Six pinions in each gantry loader are drawn on to their 16 mm shafts by an M5 button-head screw in the shaft's end, and each needs something for that screw to press through. All sizes are from the shaft's axis and the pinion's end face. The pinion has a recess 22 mm across and 6 mm deep, and the shaft ends 0.5 mm below its floor. A keyway 5 mm wide cuts the bore out to a flat floor 10.3 mm from the axis, and its key reaches out to 10 mm. The screw's head is 9.5 mm across and 2.75 high, and nothing may stand out of the recess. The helical teeth push the pinion along the shaft with up to 0.75 kN. The yearly need is 180.

A standard M5 washer would drop into the 16 mm bore, so this one is made to fit the recess. At 21 mm across it enters with 0.5 mm all round, bears on the ring outside the bore and covers the key, so the key can't creep out. Only the keyway's two corners, 10.6 mm from the axis, reach 0.1 mm past the washer's edge. Less the keyway, the ring is about 134 mm², so 0.75 kN presses on it with under 6 MPa.

Thickness is set by the recess: 3 mm of washer and 2.75 mm of head stay within 6 mm. Because the shaft stops short of the floor, the screw clamps the pinion and not the shaft's end.

It is turned and parted off from free-cutting bar, with a 5.5 mm hole, and faced on its second side. A 0.5 mm chamfer runs round one face.

The model, in CadQuery:

```python
"""Pinion washer, drawn up from the recess's floor, 6 mm below the pinion's end face. Z points out of the recess, so the plain face lies on the pinion and the chamfered one looks out."""

import cadquery as cq

CLEAR = {3: 3.4, 4: 4.5, 5: 5.5, 6: 6.6, 8: 9, 10: 11, 16: 17.5}
WASHER_D, WASHER_T = 21, 3


def make_pinion_washer():
    return (
        cq.Workplane("XY")
        .circle(WASHER_D / 2)
        .extrude(WASHER_T)
        .faces(">Z")
        .edges()
        .chamfer(0.5)
        .faces(">Z")
        .workplane()
        .hole(CLEAR[5])
    )


result = make_pinion_washer()
```
